Behind each switch of a 400 V cabinet lie bare copper links and lugs, which no finger may reach from above or from the sides when a side panel is off. From the middle of the switch's back, an earthed plate offers a flat ledge 92 mm up with M5 threads at ±60 mm across and 16 mm forward, sleeved lugs reach up to 124 mm to either side, the switch's terminal shields end at ±116 mm across and ±87 mm up, and an insulating brace 253.6 mm wide closes the back, 122 to 127 mm behind. A tray closes the underside, with rims 259 mm apart that rise from 92 to 74 mm below the middle, frame rails leave 260 mm of width, and the part is lowered on from above; 1,500 are needed a year.

Lowering it from above calls for an upside-down U. I cut it from 2 mm clear flame-retardant polycarbonate with a router, as a laser would char the edges, and bend it hot, so no mould is needed for so large a piece.

Width is tight. The legs are 254 mm apart inside, which clears the lugs by about 3 mm and takes the brace, and 258 mm outside, which passes the 260 mm between the rails.

Free legs of thin sheet could be pulled apart. So they reach 87 mm below the middle and stand 13 mm deep inside the tray's rims, which hold them.

In front, each leg is turned in by 10 mm and ends less than 2 mm from the terminal shield, so no finger gets past. These edges stop 5 mm under the top, clear of its bend. At the back the sheet runs 3 mm past the brace. Two 5.5 mm holes in the top take the M5 screws.

The model, in build123d:

```python
"""Link guard. The origin is the middle of the switch's back; x runs across, y up and z forward."""

from functools import cache
from build123d import *

CLEAR = {3: 3.2, 4: 4.5, 5: 5.5, 6: 7, 8: 9, 12: 13}  # holes for screws
PLATE_T = 2
PLATE_HALF_H = 90
PLATE_TOP = PLATE_HALF_H + PLATE_T
GUARD_T = 2
GUARD_R = 4
LINK_GUARD_X = 127
LINK_GUARD_DROP = 87
LINK_GUARD_ZS = (-130, 28)
RETURN_X, RETURN_Z = 117, 32  # the legs' front edges are turned in to the terminal shields
LINK_GUARD_SCREWS = [(x, 16) for x in (-60, 60)]
THROUGH = 2500


def strip(points, t, plane, r=None):
    """Section of folded sheet: points run along one face, the sheet lies to their left, r is the inside radius."""
    r, face = r or t, [Vector(p) for p in points]
    ways = [(b - a).normalized() for a, b in zip(face, face[1:])]
    lefts = [Vector(-w.Y, w.X) for w in (ways[0], *ways, ways[-1])]
    back = [p + (m + n) * (t / (1 + m.dot(n))) for p, m, n in zip(face, lefts, lefts[1:])]
    with BuildSketch(plane) as section:
        Polygon(*face, *reversed(back), align=None)
        for k in range(1, len(face) - 1):
            outer, inner = (face[k], back[k]) if ways[k - 1].cross(ways[k]).Z > 0 else (back[k], face[k])
            fillet(section.vertices().sort_by_distance(inner)[0], r)
            fillet(section.vertices().sort_by_distance(outer)[0], r + t)
    return section.sketch


def holes(plane, spots, d, reach=THROUGH):
    """Round holes that go reach to both sides of the plane."""
    with BuildSketch(plane) as pattern:
        with Locations(*spots):
            Circle(d / 2)
    extrude(pattern.sketch, reach, both=True, mode=Mode.SUBTRACT)


def link_hood(half, drop):
    """Screwed to a leg of the switch plate, round the bare links and lugs behind it."""
    rear, front = LINK_GUARD_ZS
    inside = [(-half, -drop), (-half, PLATE_TOP), (half, PLATE_TOP), (half, -drop)]
    extrude(strip(inside, GUARD_T, Plane.XY.offset(rear), GUARD_R), front - rear, dir=(0, 0, 1))
    holes(Plane.XZ, LINK_GUARD_SCREWS, CLEAR[5])


@cache
def make_link_guard():
    with BuildPart() as guard:
        link_hood(LINK_GUARD_X, LINK_GUARD_DROP)
        for s in (-1, 1):
            inside = [(s * RETURN_X, RETURN_Z), (s * LINK_GUARD_X, RETURN_Z), (s * LINK_GUARD_X, LINK_GUARD_ZS[1])]
            extrude(strip(inside[::s], GUARD_T, Plane.XZ), LINK_GUARD_DROP, both=True)
    return guard.part


result = make_link_guard()
```
